Below the right-hand overhang of a press table, a closure must stop hands coming up from underneath and give a guard of about 5 kg something to stand on. From the ram's axis and the table's underside, the guard's foot lies at z −6 and reaches x 279, y −131 to 122; the frame's side is at x 135, with M5 threads at y −15 and 45, z −18, and with round bosses, 32 mm across, centred at x 125, y −100 and 80. A sensor cable 4.8 mm thick must pass down at x 232, y −116, in a grommet for a 12 mm hole. The press stands indoors and 50 are made a year.

A flat sheet just under the table closes the gap, and two folds make it a bracket. It is 2 mm DC01, laser cut, with its top at z −6.

Towards the frame a tab 90 mm long turns down 20 mm between the two bosses and takes two 5.5 mm screw holes. Slits beside it let it fold without dragging the rest. The sheet stands 0.5 mm off the casting elsewhere and is scalloped 2.5 mm clear of each boss, because cast surfaces vary.

The front edge turns down 20 mm too, which stiffens the edge that the operator meets; its outer corner is rounded to 8 mm. At the rear the sheet runs 6 mm past the guard's wall, enough to weld along. A 12 mm hole takes the cable's grommet. Edges are brushed to a 0.3 mm break.

The model, in build123d:

```python
"""Right guard floor. Here z = 0 is its top, 6 below the table's underside, and the ram's axis stands at x 0, y -65."""

from build123d import *

UP = (0, 0, 1)
RIGHT, LEFT = (1, 0, 0), (-1, 0, 0)
REAR = (0, 1, 0)
SIDES = (1, -1)  # right, then left
CLEAR = {3: 3.4, 4: 4.5, 5: 5.5, 6: 6.6, 8: 9, 10: 11, 12: 13.5}
RIVET_NUT_PROUD = 1
SHEET = 1.5
BEND_RELIEF = 2
BRUSHED = 0.3  # laser-cut edges that a hand meets are broken by this much
FRAME_W = 270
AXIS_Y, THROAT = -65, 120
COLUMN_Y = AXIS_Y + THROAT
TABLE_BOLT_X = 125
TABLE_BOLT_Y = (-100, 80)
TABLE_BOSS_D = 32
TABLE_BOSS_GAP = 2.5
GUARD_X = 279
GUARD_Y = -196
GUARD_T = 2
GUARD_BACK_Y = COLUMN_Y + GUARD_T
GUARD_LIP = 20
GUARD_LIP_R = 8
FLOOR_GAP, FLOOR_OVER, FLOOR_TAB_OVER, FLOOR_WAY_D = 0.5, 6, 15, 12  # to the frame; behind the guard's wall; past the screws; for the sensor's cable
GUARD_TUBE = 20
GUARD_POST_D = 30
FLOOR_SCREW_Y = (-80, -20)
FLOOR_SCREW_DROP = 12
GUARD_POST_X, GUARD_POST_Y = GUARD_X - GUARD_T - GUARD_TUBE / 2, GUARD_Y + GUARD_POST_D / 2
BRACKET_REACH = 20
CURTAIN_X = GUARD_POST_X - GUARD_TUBE / 2 - RIVET_NUT_PROUD - BRACKET_REACH
PLUG_IN = 4


def shifted(points, way, by):
    return [tuple(Vector(p) + Vector(way) * by) for p in points]


TABLE_HOLES = [(s * TABLE_BOLT_X, y, 0) for s in SIDES for y in TABLE_BOLT_Y]


def seat(point, normal):
    """A place on a face: z along the normal, and y upward if the face is upright."""
    across = Vector(UP).cross(Vector(normal)) if abs(normal[2]) < 1 else Vector(RIGHT)
    return Plane(origin=point, x_dir=across, z_dir=normal).location


def seats(points, normal=UP, on=(Location(),)):
    return [base * seat(p, normal) for base in on for p in points]


def block(xs, ys, zs, mode=Mode.ADD):
    with Locations(tuple(sum(span) / 2 for span in (xs, ys, zs))):
        Box(*(abs(span[1] - span[0]) for span in (xs, ys, zs)), mode=mode)


def widened(span, by):
    return (span[0] - by, span[1] + by)


def relief_depth(t):
    """A relief runs just past the bend."""
    return 2 * t + 1


def drill(points, normal, d, depth):
    """Holes into the face that has this normal."""
    with Locations(*seats(points, normal)):
        Cylinder(d / 2, depth, align=(Align.CENTER, Align.CENTER, Align.MAX), mode=Mode.SUBTRACT)


def outline(points):
    """A polygon; a third number rounds that corner."""
    with BuildSketch() as sketch:
        area = sum(a[0] * b[1] - b[0] * a[1] for a, b in zip(points, [*points[1:], points[0]]))
        Polygon(*[p[:2] for p in (points if area > 0 else points[::-1])], align=None)
        for p in points:
            if len(p) > 2:
                fillet(sketch.vertices().sort_by_distance((p[0], p[1], 0))[0], p[2])
    return sketch.sketch


def folded(path, t=SHEET):
    """The section of a bent sheet that lies left of the path. Inside radius t, or a corner's third number."""
    ways = [Vector(b[0] - a[0], b[1] - a[1]).normalized() for a, b in zip(path, path[1:])]
    near, far = [], []
    for p, before, after in zip(path, [ways[0], *ways], [*ways, ways[-1]]):
        step = Vector(-before.Y - after.Y, before.X + after.X) * (t / (1 + before.dot(after)))
        turn, r = before.cross(after).Z, p[2] if len(p) > 2 else t
        radii = [(), ()] if abs(turn) < 1e-6 else [(r + t,), (r,)] if turn > 0 else [(r,), (r + t,)]
        near.append((p[0], p[1], *radii[0]))
        far.append((p[0] + step.X, p[1] + step.Y, *radii[1]))
    return outline(near + far[::-1])


def along_x(section, span, mode=Mode.ADD):
    extrude(Plane.YZ.offset(span[0]) * section, span[1] - span[0], dir=RIGHT, mode=mode)


def along_y(section, span, mode=Mode.ADD):
    extrude(Plane.XZ.offset(-span[0]) * section, span[1] - span[0], dir=REAR, mode=mode)


def cut_edges(part, t=SHEET):
    """The square edges along both faces of a sheet, flat or folded."""
    sides = {}
    for face in part.faces():
        for edge in face.edges():
            sides.setdefault(edge, []).append(face.normal_at(edge @ 0.5))
    return [edge for edge, normals in sides.items() if normals[0].dot(normals[-1]) < 0.5 and abs(edge.length - t) > 0.01]


def break_edges(part, size, t=SHEET):
    """A size of 0 leaves the sheet as the laser cuts it."""
    if size:
        chamfer(cut_edges(part, t), size)


SOLE_HOLES = shifted(TABLE_HOLES, REAR, AXIS_Y)
edge = BRUSHED

inner, tab = FRAME_W / 2, widened(FLOOR_SCREW_Y, FLOOR_TAB_OVER)
with BuildPart() as part:
    along_x(folded([(GUARD_BACK_Y + FLOOR_OVER, 0), (GUARD_Y, 0), (GUARD_Y, -GUARD_LIP)], GUARD_T), (inner + FLOOR_GAP, GUARD_X))
    fillet(part.edges().filter_by(Axis.Y).group_by(Axis.Z)[0].sort_by(Axis.X)[-1], GUARD_LIP_R)
    block((inner, inner + relief_depth(GUARD_T)), widened(tab, BEND_RELIEF), (-GUARD_T, 0), Mode.SUBTRACT)
    along_y(folded([(inner + GUARD_LIP, 0), (inner, 0), (inner, -GUARD_LIP)], GUARD_T), tab)
    break_edges(part, edge, GUARD_T)
    drill([(inner, y, -FLOOR_SCREW_DROP) for y in FLOOR_SCREW_Y], LEFT, CLEAR[5], GUARD_T)
    drill([(CURTAIN_X - PLUG_IN, GUARD_POST_Y, 0)], UP, FLOOR_WAY_D, GUARD_T)
    drill([p for p in SOLE_HOLES if p[0] > 0], UP, TABLE_BOSS_D + 2 * TABLE_BOSS_GAP, GUARD_T)

result = part.part
```
